In a metering pump, a ceramic plunger is turned and stroked by a steel pin that sticks out sideways. This piece joins the two. Yearly need: 720.

The datum is where the pin's axis crosses the plunger's.
- Pin: 3.98 mm, hardened, 28 long. A ball slides on it, 18 from the datum. The pin must be removable.
- Plunger: 10 mm, its foot 12 in front of the datum. A slot 3.03 wide and 4 deep crosses the foot, square to the pin. It must set the plunger's angle, because a flat at the far end times the ports. The flat must face the side on which the pin sticks out.
- Room: 7 around the axis, 4 behind the datum, 24.5 in front.

At 6 bar the plunger pushes with 47 N. If it seizes, the motor gives 1.2 N m. For cleaning, the housing is pulled off the plunger while a flat tool holds your piece still. Saline reagents creep along the plunger.

Ceramic can't be cross-drilled cheaply, so the plunger's foot is bonded into a socket, 10.1 wide and 10 deep. A 3 mm key pin across the socket fills the foot's slot. It sets the flat's angle, but only to within half a turn, and carries the torque: 1.2 N m, taken some 6.7 mm apart, is 180 N on each side.

The body is round, 13 across and 25.5 long, so it is turned from bar. It is 316, because saline reaches it. The socket's wall is 1.45.

The drive pin slips into a 4 mm reamed hole, and an M3 set screw from the side locks it, so it comes out again. Its hole goes right through, so the pin can go in from either side. It must stick out on the side that the flat faces, or inlet and outlet change places and the pump runs backwards; look at this each time, before the housing goes on. The key's hole is square to it and reamed to 2.98, a press fit. Both are made in one jig, which fixes the angle between them.

A groove, 3 wide and 10 across, takes the holding tool. It lies where the body is solid; there 47 N x 18 mm gives only 9 MPa.

The model, in CadQuery:

```python
"""Shank. A fork in its groove holds the plunger straight while the barrel is slid on or off"""

import cadquery as cq

BALL_BORE = 4
PLUNGER_D = 10
PLUNGER_Z = (12, 73)
SHANK_D = 13
SHANK_Z = (-3.5, 22)
KEY_PIN, KEY_PIN_Z, GRIP_D, GRIP_Z = (3, 14), 14, 10, (7.5, 10.5)
LEAD_IN = 0.3
TIGHT = 0.02  # a hole that holds an m6 dowel is reamed this much under
LOCK_D = 3

SOCKET_D = PLUNGER_D + 0.1

(z0, z1), r = SHANK_Z, SHANK_D / 2


def turned(plane, profile, origin=(0, 0, 0)):
    """A profile of (radius, height), revolved about the plane's y axis."""
    return cq.Workplane(plane, origin=origin).polyline(profile).close().revolve(360, (0, 0), (0, 1))


def reamed(d):
    """The profile of a hole right across the shank, with a lead-in where it enters."""
    return [(0, -r), (d / 2, -r), (d / 2, r - LEAD_IN), (d / 2 + LEAD_IN, r), (0, r)]


body = turned("XZ", [
    (0, z0), (r - 1, z0), (r, z0 + 1),
    (r, GRIP_Z[0]), (GRIP_D / 2, GRIP_Z[0]), (GRIP_D / 2, GRIP_Z[1]), (r, GRIP_Z[1]),
    (r, z1 - 0.3), (r - 0.3, z1), (SOCKET_D / 2 + LEAD_IN, z1), (SOCKET_D / 2, z1 - LEAD_IN),
    (SOCKET_D / 2, PLUNGER_Z[0]), (0, PLUNGER_Z[0])])

pin = turned("XY", reamed(BALL_BORE))
key = turned("YX", reamed(KEY_PIN[0] - TIGHT), origin=(0, 0, KEY_PIN_Z))
lock = cq.Workplane("YZ").circle(LOCK_D / 2).extrude(r)

result = body.cut(pin).cut(key).cut(lock)
```
